- Two of these guide the sliding jaw of a phone clamp and draw it shut by springs. Needed: 400,000 a year.
- Datum: the face that the spring pushes on, jaw closed; distances run toward the jaw.
- Spring: 5.1 mm outside, 4.1 inside, from 0 to 54 mm. It is 24 mm long with the jaw open and then pushes with 9.4 N.
- Guide hole: 3.3 mm, from 54 to about 56 mm.
- Jaw: a blind plastic hole, 2.9 mm across at its bottom, from 57 to 63.8 mm. It must hold for good.
- Behind the datum face the channel is 6.6 mm wide and ends at 1.65 mm. After 30 mm of travel it narrows to 5.4 mm, which must stop the rod.
- The phone pushes on the jaw with 19 N in all, up to 21 mm to the side of the rods.

Bending sets the diameter. 19 N × 21 mm shared by two rods is 200 N mm on each; over the 2.65 mm³ of a 3 mm rod that is 75 MPa. Cold-heading steel carries it easily, and 3 mm runs freely in the 3.3 mm guide and inside the spring.

The head is formed from the same wire, 6.2 mm across and 1.6 thick. It takes the spring and passes along the wide channel. At full travel it overlaps the narrow part by 0.4 mm on each side and stops there. The end wall behind it backs the head while the jaw is pressed on.

The shank is 63.5 mm long, so its tip stays 0.3 mm off the bottom of the jaw's hole. The tip is tapered to start the press fit, and the end is knurled to bite into the plastic. Zinc plating keeps rust away.

The model, in CadQuery:

```python
"""Rod. Z = 0 is the face that the spring pushes on; the jaw lies toward -Z."""

import cadquery as cq

ROD_D = 3
ROD_L = 63.5
ROD_HEAD_D = 6.2
ROD_HEAD = 1.6

r, head = ROD_D / 2, ROD_HEAD_D / 2

# the knurl at its tip is not drawn
shank = (
    cq.Workplane("XZ")
    .polyline([(0, -ROD_L), (r - 0.3, -ROD_L), (r, 0.6 - ROD_L), (r, 0), (0, 0)])
    .close()
    .revolve(360, (0, 0, 0), (0, 1, 0))
)

rod = (
    cq.Workplane("XY")
    .circle(head)
    .extrude(ROD_HEAD)
    .faces("<Z").edges().fillet(0.2)
    .faces(">Z").edges().fillet(0.4)
    .union(shank)
)

result = rod
```
